- Covers the open gear pair on the side of a hoist that works over wafer pods, so that grease and wear stay in and fingers out.
- Datum: the drum gear's axis on the hoist's side face; x along the hoist, z up, y outward.
- Drum gear: 108 across the tips, at the datum. Pinion: 63 across the tips, at x −82.5, z 0.
- Gears and hubs end 20 out from the face.
- Fastening points: M4 threads at (−128, −14) and (68, −14).
- Screw heads 8.5 across and 5 high stand on the face at (−35, 57), (−135, 20) and (68, 20).
- No working load; ISO class 5 air, 20 to 25 °C.
- It comes off for greasing. 300 a year.

At 300 a year a mould isn't worth making, and a deep shell with ears would waste most of a milled block. Printed from PA12 powder, it comes out in one piece without a tool. As printed, though, its skin is rough and porous and sheds grains of powder, so it isn't fit for ISO class 5 air over wafer pods. So each guard is blasted clean, vapour-smoothed inside and out, and washed before it is fitted. The smoothing melts the skin shut, so that it holds its grains and grease wipes off it.

The shell follows the two gears, round at the drum gear and narrower at the pinion. Walls and end are 2 mm thick. Inside it is 22 mm deep, 2 mm more than the gears and hubs need. The tightest place is above and below the drum gear, where the wall stands 2 mm off the tips.

Two ears, 3 mm thick, reach the M4 threads. The screw head at (−35, 57) lies right under the shell's rim, so an 11 mm notch, 6 mm deep, lets the rim pass over it. The other two heads stay outside the shell.

The model, in OpenSCAD:

```openscad
// Gear guard. y = 0 lies on the hoist's side; the drum's axis is y.
// Printed from PA12 powder, then blasted clean, vapour-smoothed inside and out, and washed.

$fn = 96;
eps = 0.01;

CLEAR_4 = 4.5;
HOIST_TOP = 568;
MODULE = 1.5;
GEAR_W = 10;
HOIST_T = 10;
DRUM_Z = 506;
HOIST_SCREW_X = [-150, -35, 90];
DRUM_TEETH = 70;
PINION_TEETH = 40;
GEAR_HUB = 8;
HOIST_MOTOR_X = -MODULE * (DRUM_TEETH + PINION_TEETH) / 2;
GEAR_GUARD_SCREWS = [[-128, -14], [68, -14]];

wall = 2;
flange = 3;
shell = mirrored_y([[59, 58, 50], [-45, 58, 60], [HOIST_MOTOR_X - 37, 34, 26]]);
deep = GEAR_W + GEAR_HUB + 6;

// Closes an outline that is given on one side of the x axis.
function mirrored_y(half) =
    concat(half, [for (k = [len(half) - 1 : -1 : 0]) [half[k].x, -half[k].y, half[k].z]]);

function spot(p) = [p.x, p.y];
function left(from, to) = let (d = (to - from) / norm(to - from)) [-d.y, d.x];

// The arc that rounds a convex corner of a counterclockwise outline.
function corner_arc(before, here, after, r) =
    let (
        come = left(before, here),
        go = left(here, after),
        centre = here + (come + go) * r / (1 + come * go),
        start = atan2(-come.y, -come.x),
        turn = acos(come * go),
        steps = ceil(turn / 360 * 2 * $fn)
    )
    [for (i = [0 : steps]) centre + r * [cos(start + turn * i / steps), sin(start + turn * i / steps)]];

// An outline through corners [x, y, radius].
module outline(points) {
    n = len(points);
    polygon([
        for (k = [0 : n - 1])
            each corner_arc(spot(points[(k + n - 1) % n]), spot(points[k]),
                            spot(points[(k + 1) % n]), points[k].z)
    ]);
}

// Extrudes an x, z profile over a span of y.
module push(start, end) {
    translate([0, end, 0])
        rotate([90, 0, 0])
            linear_extrude(height = end - start)
                children();
}

module slot(length, width) {
    hull()
        for (side = [-1, 1])
            translate([side * (length - width) / 2, 0])
                circle(d = width);
}

difference() {
    union() {
        push(0, deep)
            outline(shell);
        push(0, flange)
            for (p = GEAR_GUARD_SCREWS)
                translate([p.x - sign(p.x) * 8, p.y])
                    slot(28, 12);
    }

    push(-eps, deep - wall)
        offset(delta = -wall)
            outline(shell);

    push(-eps, flange + eps)
        for (p = GEAR_GUARD_SCREWS)
            translate(p)
                circle(d = CLEAR_4);

    push(-eps, 6)
        translate([HOIST_SCREW_X[1], HOIST_TOP - HOIST_T / 2 - DRUM_Z])
            circle(d = 11);
}
```
